- Closes and diffuses the right front light window in a robot's nose shell.
- Datum: x = 0 is the robot's middle, −y forward, z up from the floor, y = 0 at the axle; right is −x.
- Shell: plastic, 3 mm thick, straight-ruled between two plan curves. At z = 91 its corner has centre (−109, −136) and radius 185.7, with the nose's middle at y = −333.7. At z = 187 these are (−68, −118), 178 and y = −302.
- Window: 240 × 18 mm with round ends, centred at z = 111, cut level along a line turned 38° from straight ahead toward the right, through (4.3, −3.4).
- A flexible LED strip, 232 × 10 mm as seen along the window's line and about 250 mm long round its curve, is bonded behind.
- Goes in from inside the shell; no load but light knocks.
- 300 a year.

The window lies on a surface that curves and leans, so a flat diffuser would leave steps. At 300 a year a mould for such a shape isn't worth its cost. I print it in opal resin, standing on its end, and take its faces straight from the shell's surface.

The middle is a plug that fills the window with 0.3 mm of gap all round and stands 0.3 mm proud of the shell. Behind it a flange reaches 3 mm past the window's edge on every side. It is 2.35 mm thick and follows the inside of the shell at 0.15 mm, the room for glue. A knock from outside therefore loads the glued flange, while the plug's edge locates it.

The back is one smooth face, offset from the shell, so the LED strip can bond along its whole length, but a straight strip won't: on this leaning curve a level band unrolls to an arc, bowed by about 18 mm over its 250 mm. The strip's circuit must be made in that arc, as none can be cut so from a straight strip 10 mm wide, or the strip must be of a kind that also bends edgewise, down to a radius of about 370 mm. Plug and flange together are about 5.8 mm thick, which spreads the light of the single LEDs.

The model, in CadQuery:

```python
"""Front lens right."""

from math import asin, cos, degrees, radians, sin, tan
import cadquery as cq


def polar(radius, angle, centre=(0, 0)):
    return centre[0] + radius * cos(radians(angle)), centre[1] + radius * sin(radians(angle))


SKIRT_PLAN, CROWN_PLAN = (109, -136, 189, -337), (68, -118, 178, -302)
CREASE_Z = 91
CROWN_Z = 187
WALL = 3
DRAFT = 3  # the skirt is upright, and leans to leave its forming tool
CREASE_R = 15
CROWN_R = 7
LIGHT_VIEW, LIGHT_AT, LIGHT_L, LIGHT_H, LIGHT_Z = 38, -5.5, 240, 18, 111
FLOOR_Z = 25
FRAME_T = 3
DECK = FLOOR_Z + FRAME_T


def plan_wire(plan, z, grow=0, back=0):
    """One end of the body in plan: a corner, the wide arc across the end, and the other corner, closed by straight sides that run to y = back."""
    cx, cy, r, tip = plan
    way = 1 if tip > cy else -1
    swell = abs(tip - cy) - r
    blend = degrees(asin(2 * swell * cx / (cx ** 2 + swell ** 2)))
    start, mid, stop = (polar(r + grow, way * a, (cx, cy)) for a in (0, 45, 90 - blend))
    flip = lambda p: (-p[0], p[1])
    return (
        cq.Workplane("XY", origin=(0, 0, z))
        .moveTo(*start)
        .threePointArc(mid, stop)
        .threePointArc((0, tip + way * grow), flip(stop))
        .threePointArc(flip(mid), flip(start))
        .lineTo(-start[0], back)
        .lineTo(start[0], back)
        .close()
        .val()
    )


def nose_body(inset=0.0):
    """The room that the nose fills, inset from its outer face: a drafted skirt under a cone."""
    lean, crease_z, crown_z = tan(radians(DRAFT)), CREASE_Z - 0.2 * inset, CROWN_Z - inset
    rings = [
        (SKIRT_PLAN, DECK, -inset),
        (SKIRT_PLAN, crease_z, -inset - (crease_z - DECK) * lean),
        (CROWN_PLAN, crown_z, -0.66 * inset),
    ]
    body = cq.Workplane(obj=cq.Solid.makeLoft([plan_wire(plan, z, grow, -60) for plan, z, grow in rings], True))
    for z, radius in ((crease_z, CREASE_R), (crown_z, CROWN_R)):
        body = (
            body.edges()
            .filter(lambda e: abs(e.Center().z - z) < 0.01 and e.Center().y < -61)
            .fillet(max(radius - inset, 1))
        )
    return body


def light_plane(s):
    """The plane through the origin, square to the view onto a front light."""
    c, n = cos(radians(LIGHT_VIEW)), sin(radians(LIGHT_VIEW))
    return cq.Plane(origin=(0, 0, 0), xDir=(c, s * n, 0), normal=(s * n, -c, 0))


def light_prism(s, grow):
    return (
        cq.Workplane(light_plane(s))
        .workplane(offset=200)
        .center(s * LIGHT_AT, LIGHT_Z)
        .slot2D(LIGHT_L + 2 * grow, LIGHT_H + 2 * grow)
        .extrude(200)
    )


def make_front_lens_left():
    """An opal plug for the window, with a flange that is glued to the inside of the shell."""
    plug = nose_body(-0.3).intersect(light_prism(1, -0.3))
    flange = nose_body(WALL + 0.15).intersect(light_prism(1, 3))
    return plug.union(flange).cut(nose_body(WALL + 2.5))


result = make_front_lens_left().mirror("YZ")
```
